- Top of a walking toy's right foot. It closes over the sole and keeps loose pins and pawls in place.
- Datum: floor under the ankle; y back, z up.
- Sole: a tray with its floor at z 2.5 and a wall 1.9 thick up to z 7. It is about 49 wide, from y −47 to 39, with two lugs on the outer side, 12 long at y −27 and 18, that reach 27.4 from the middle. Screws come from below at (0, −38.7) and (±16, 27.3), through sockets 5.6 across and 1 deep below z 6.2.
- Four 2 mm axles lie in open cradles at z 7, y −27, −17, 22 and 32. Those at y −27 and 22 carry rollers 14 across and 19.8 wide. The robot stands on these, so its weight pushes their axles up against the cover.
- Two pawls pivot at y −17 and 32. Each drops by its own weight and must not fall over backward: stop it at about 14° of lift.
- Ankle pin 3 mm at y 0, heel pin 3 mm at y 11, both at z 32.5 in open slots. The heel pin must not rattle. A 1.2 × 5 link, with an eye 6 across, rises from it and swings 6° each way.
- Shin above: z 37.5, and z 20.3 beside the ankle. It swings 6° each way about the ankle pin.
- Falls of 850 mm, robot 450 g.
- 100,000 a year.

The sole's pins all lie in open cradles, so this cover does the holding, and that saves clips and screws. Ribs hang down to z 8.1, 0.1 mm over the axles, which stay in but aren't squeezed. Two cross ribs at z 15.75 stop the pawls, so they always drop back.

The heel pin gets crush ribs instead, which give way a little as the screws pull down. The sole's slots and these ribs each stand about 30 mm above the sole's floor, and at that height ABS mouldings vary by about ±0.1 mm, so ribs that reached only 0.03 mm into the pin could leave it 0.17 mm loose, and it would rattle. These reach 0.25 mm into it, to z 33.75, with tips 0.3 mm wide along it: they still bite by 0.05 mm at the worst, and crush easily. The ankle pin passes through a slot on each side, and a narrow window in the top lets the link swing.

The part is ABS with 1.3 mm walls, moulded along z so that all the ribs come off one core. Its edge sits inside the sole's wall with 0.1 mm of gap. Three bosses with 2.1 mm pilots take the screws. The instep ends at z 35.6 and the side deck, with its stud, at 19.5, both under the shin, even as it swings: 6° lowers it by 1.6 mm at y 15, where the instep's top ends, and by 0.6 mm beside the ankle. Toe ridge, ribs and studs are for looks.

The part in CadQuery (millimetres):

```python
"""Foot cover right."""

import math
import cadquery as cq


def rect(u0, u1, v0, v1, r=0.0):
    return [(u0, v0, r), (u1, v0, r), (u1, v1, r), (u0, v1, r)]


def flipped(corners, hand=-1):
    """The outline on that side of u = 0."""
    return [(hand * c[0], *c[1:]) for c in corners]


def paired(corners):
    """A whole outline from its half at u >= 0."""
    return [*corners, *(c for c in flipped(corners)[::-1] if c[0])]


WALL = 1.5
THIN_WALL = 1.3  # shins and foot covers
RIB = 1.2
DRAFT = 1.0  # degrees, on skins
RIB_DRAFT = 0.6  # degrees, on ribs, bosses and bores
PLAY = 0.25  # between mouldings that move
FIT = 0.1  # between mouldings that stand
FAR = 45.0  # takes a cut or a rib through any wall
PILOT_D = 2.1
BOSS_D = 5.5
SPIGOT = 1.0  # each boss reaches this far into the other half and locates it
ANKLE_Z = 32.5
LINK_Y = 11.0  # the levelling link lies this far behind hip and ankle
ROD_D, PIN_D = 3.0, 2.0  # steel shafts and ISO 2338 pins
LINK_T = 1.2
EYE_R = 3.5
SOLE = paired([(0, -47.3, 150), (21.6, -45.6, 8), (24.7, -31, 30), (24.5, 39, 7)])
SOLE_Z = 1.0
SOLE_WALL = 1.9
SOLE_LUG_YS = (-27, 18)
SOLE_LUGS = [rect(14, 27.4, y - 6, y + 6, 4) for y in SOLE_LUG_YS]
FOOT_RIM, FOOT_DECK = SOLE_Z + WALL, 14.0
FOOT_SIDE, FOOT_SIDE_Z = rect(-21.4, 21.4, -16, 34, 4), 18.3
LUG_STUD_X, LUG_STUD_D, LUG_STUD_PITCH, SIDE_STUD, SIDE_STUD_D = 23.2, 3.6, 4.4, (18.6, -12.4), 2.4
DECK_RIBS = [rect(16, 20.4, y, y + 1.2) for y in (-24, -21.6, -19.2)]
# rows (y, half width, top, bevel across, bevel down)
INSTEP = [
    (-42.6, 15.4, 14.4, 2.5, 2.5),
    (-24, 17, 23.3, 4, 8.5),
    (-17, 17.2, 32.6, 4.8, 13),
    (-7, 16.4, 35.6, 2, 3),
    (-4.5, 16.4, 35.6, 2, 3),
    (13, 16.4, 35.6, 2, 3),
    (15, 16.4, 35.6, 2, 3),
    (21, 15.4, 27, 3, 6),
    (34.5, 15, 19.5, 3, 3),
]
INSTEP_CHEEK = [(22.4, rect(6.2, 12.7, -24.9, -11, 0.8)), (34.4, rect(6.7, 12, -17.4, -12, 0.8))]
INSTEP_GAP, INSTEP_RIBS = 6.4, 5
FOOT_SCREWS, FOOT_JOINT_Z = [(0, -38.7), (-16, 27.3), (16, 27.3)], 6.2
ROLLER_YS = (-27, 22)
TYRE_D = 14.0
PAWL_Y = 10.0
PAWL_STOP = rect(-11.5, 11.5, 4.6, 6.2)
PAWL_STOP_Z = 15.75
CRADLE_X = 10.2


def lean(length, degrees=RIB_DRAFT):
    return abs(length) * math.tan(math.radians(degrees))


def shrunk(corners, inset):
    """The outline moved inward, its arcs on the same centres."""
    points = [complex(*c[:2]) for c in corners]
    turn = math.copysign(1, sum((a.conjugate() * b).imag for a, b in zip(points, points[1:] + points[:1])))
    moved = []
    for a, b, c, corner in zip(points[-1:] + points[:-1], points, points[1:] + points[:1], corners):
        p, q = (b - a) / abs(b - a), (c - b) / abs(c - b)
        at = b + 1j * turn * (p + q) * inset / (1 + (p.conjugate() * q).real)
        r = corner[2] if len(corner) > 2 else 0
        moved.append((at.real, at.imag, r and max(r - inset * math.copysign(1, turn * (p.conjugate() * q).imag), 0.2)))
    return moved


def loop(corners, place):
    """The closed wire of an outline; place puts (u, v) in space."""
    points, bends, edges = [place(*c[:2]) for c in corners], [], []
    for a, b, c, corner in zip(points[-1:] + points[:-1], points, points[1:] + points[:1], corners):
        p, q = (a - b).normalized(), (c - b).normalized()
        r = corner[2] if len(corner) > 2 else 0
        if r:
            half = math.acos(max(p.dot(q), -1)) / 2
            reach = r / math.tan(half)
            bends.append((b + p * reach, b + (p + q).normalized() * (r / math.sin(half) - r), b + q * reach))
        else:
            bends.append((b, b))
    for bend, following in zip(bends, bends[1:] + bends[:1]):
        if len(bend) == 3:
            edges.append(cq.Edge.makeThreePointArc(*bend))
        if (following[0] - bend[-1]).Length > 1e-5:
            edges.append(cq.Edge.makeLine(bend[-1], following[0]))
    return cq.Wire.assembleEdges(edges)


def stack(*levels):
    """A ruled loft through levels (z, outline)."""
    return cq.Solid.makeLoft([loop(corners, lambda x, y: cq.Vector(x, y, z)) for z, corners in levels], True)


def prism(corners, z0, z1, inset=0.0, draft=DRAFT, edge=0.0):
    """An outline extruded from z0 to z1, narrowing by the draft (a negative one widens), its far edge bevelled."""
    top = inset + lean(z1 - z0, draft)
    bevel = [(z1 - edge, shrunk(corners, top))] if edge else []
    return stack((z0, shrunk(corners, inset)), *bevel, (z1, shrunk(corners, top + edge)))


def rib(corners, tip, root):
    """A rib, or a cut that opens toward root: the outline is its size at the tip."""
    return prism(corners, tip, root, draft=-RIB_DRAFT)


def turned(at, profile):
    """A profile (r, z) or (r, z, radius) revolved about the upright axis through at."""
    plane = cq.Plane(origin=(*at, 0), xDir=(0.8, 0.6, 0), normal=(0.6, -0.8, 0))
    section = loop(profile, lambda r, z: cq.Vector(at[0] + 0.8 * r, at[1] + 0.6 * r, z))
    return cq.Workplane(plane).add(section).toPending().revolve(360, (0, 0, 0), (0, 1, 0)).val()


def boss(at, tip, root, d=BOSS_D, hole=PILOT_D):
    """A drafted tube: d across with that hole at its tip."""
    return turned(at, [(hole / 2, tip), (d / 2, tip), (d / 2 + lean(root - tip), root), (hole / 2 - lean(root - tip), root)])


def stud(at, d, tip, root):
    """A round-headed rivet that stands along the mould's pull."""
    return turned(at, [(0, tip), (d / 2, tip, 0.45 * d), (d / 2 + lean(root - tip, DRAFT), root), (0, root)])


def eased(rows, count):
    """Rows at even steps along the given ones."""
    steps = [math.hypot(b[0] - a[0], max(abs(q - p) for p, q in zip(a[1:3], b[1:3]))) for a, b in zip(rows, rows[1:])]
    run, out = [sum(steps[:k]) for k in range(len(rows))], []
    for i in range(count):
        s = run[-1] * i / (count - 1)
        k = max(j for j in range(len(steps)) if run[j] <= s)
        t = (s - run[k]) / steps[k]
        out.append([a + t * (b - a) for a, b in zip(rows[k], rows[k + 1])])
    return out


def inside(rows, inset):
    """The rows of the room inside, a wall of inset further in."""
    fine = eased(rows, 240)
    first, last = rows[0][0] + inset, rows[-1][0] - inset
    out = []
    for y in [first, *(r[0] for r in rows[1:-1] if first + 0.3 < r[0] < last - 0.3), last]:
        near = [(r, math.sqrt(max(inset ** 2 - (r[0] - y) ** 2, 0))) for r in fine if abs(r[0] - y) <= inset + 1e-6]
        sizes = [min(r[i] - reach for r, reach in near) for i in (1, 2)]
        out.append((y, *sizes, *min(fine, key=lambda r: abs(r[0] - y))[3:]))
    return out


def instep(inset=0.0):
    """The faceted instep, lofted through its rows with bevelled and eased corners.
    With an inset it is the room inside, which runs a little past the parting."""
    rows = inside(INSTEP, inset) if inset else INSTEP
    mid, past, ease = FOOT_DECK - 5, inset / 3, 0 if inset else 2.2
    front, back = rows[0][0], rows[-1][0]
    wires = []
    for y, x, z, cu, cw in rows:
        h = z - mid
        k = 1 + inset * (math.hypot(cu, cw) - cu - cw) / (cu * cw)
        cu, cw = k * cu, k * cw
        # the end sections lean in, so that flat ends have draft too
        tilt = lean(1, DRAFT) * (front + back - 2 * y) / (back - front)
        corners = paired([(x + lean(past, DRAFT), -past), (x - lean(h - cw, DRAFT), h - cw, ease), (x - cu, h, ease)])
        wires.append(loop(corners, lambda u, v: cq.Vector(u, y + tilt * v, mid + v)))
    return cq.Solid.makeLoft(wires, True)


def group(*solids):
    """Solids on one workplane, to be added or cut together."""
    return cq.Workplane("XY").newObject(solids)


def foot_skin(inset=0.0):
    rim = FOOT_RIM - inset / 3
    base = group(prism(SOLE, rim, FOOT_DECK - inset, SOLE_WALL + FIT + inset)).faces(">Z").edges().fillet(2 - inset)
    side = prism(FOOT_SIDE, FOOT_DECK - 4, FOOT_SIDE_Z - inset, inset, edge=0.3 if inset else 1.2)
    lugs = [prism(lug, rim, FOOT_DECK + 0.6 - inset, SOLE_WALL + FIT + inset, edge=0.15 if inset else 1) for lug in SOLE_LUGS]
    return base.union(group(side, *lugs, instep(inset)))


def ankle_slots():
    r = ROD_D / 2 + PLAY
    return [rib(flipped(rect(12, INSTEP[3][1] + 0.5, -r, r), hand), ANKLE_Z + ROD_D / 2 + FIT, 0) for hand in (-1, 1)]


def link_window():
    x, y = LINK_T / 2 + PLAY, EYE_R + 0.6
    return cq.Solid.makeBox(2 * x, 2 * y, FAR - ANKLE_Z + 4, cq.Vector(-x, LINK_Y - y, ANKLE_Z - 4))


def make_foot_cover_left():
    """Toe cap, ribbed instep and studded lugs. Its ribs hold the axles down and stop the pawls; crush ribs clamp the heel pin."""
    (y0, _, z0, *_), (y1, _, z1, *_), (y2, _, z2, *_) = INSTEP[:3]
    cover = foot_skin()
    cover = cover.union(group(*(stack(*((z, flipped(corners, hand)) for z, corners in INSTEP_CHEEK)) for hand in (-1, 1))))

    steps = [(y1 + (y2 - y1) * k / (INSTEP_RIBS + 1), z1 + (z2 - z1) * k / (INSTEP_RIBS + 1)) for k in range(1, INSTEP_RIBS + 1)]
    x = INSTEP_GAP + 0.5
    cover = cover.union(group(*(cq.Solid.makeBox(2 * x, 2.1, 2, cq.Vector(-x, y - 0.1, z - 1)) for y, z in steps)))

    # the toe's ridge
    ridge = [
        loop(paired([(1.6, z - 0.5), (0.3, z + 0.9)]), lambda u, v: cq.Vector(u, y, v))
        for y, z in ((y0 + 0.5, z0), (y1 - 1, z1 - 0.8))
    ]
    cover = cover.union(group(cq.Solid.makeLoft(ridge, True)))

    cover = cover.union(group(*(
        stud((LUG_STUD_X, y + way * LUG_STUD_PITCH / 2), LUG_STUD_D, FOOT_DECK + 2.6, FOOT_DECK - 1)
        for y in SOLE_LUG_YS for way in (-1, 1)
    )))
    for hand in (-1, 1):
        cover = cover.union(group(stud(flipped([SIDE_STUD], hand)[0], SIDE_STUD_D, FOOT_SIDE_Z + 1.2, FOOT_SIDE_Z - 1)))
        cover = cover.union(group(*(prism(flipped(corners, hand), FOOT_DECK - 0.5, FOOT_DECK + 0.6, edge=0.3) for corners in DECK_RIBS)))

    pins = [y + dy for y in ROLLER_YS for dy in (0, PAWL_Y)]
    keepers = [
        rib(flipped(rect(CRADLE_X + 0.3, 30, y - RIB / 2, y + RIB / 2), hand), TYRE_D / 2 + PIN_D / 2 + FIT, FAR)
        for y in pins for hand in (-1, 1)
    ]
    stops = [rib([(x, y + dy) for x, dy, _ in PAWL_STOP], PAWL_STOP_Z, FAR) for y in ROLLER_YS]
    # the crush ribs' thin tips reach 0.25 into the heel pin, as the two mouldings' heights may be 0.2 out together
    crush = [
        rib(flipped(rect(x - 0.15, x + 0.15, LINK_Y - 1.5, LINK_Y + 1.5), hand), ANKLE_Z + ROD_D / 2 - 0.25, FAR)
        for x in (2.5, CRADLE_X + 0.9) for hand in (-1, 1)
    ]
    bosses = [boss(at, FOOT_JOINT_Z - SPIGOT, FAR, BOSS_D - 3 * FIT) for at in FOOT_SCREWS]
    # what is cut from the room stays in the cover as its ribs and bosses
    room = foot_skin(THIN_WALL).cut(group(*keepers, *stops, *crush, *bosses))
    return cover.cut(room).cut(group(*ankle_slots(), link_window()))


result = make_foot_cover_left().mirror("YZ")
```
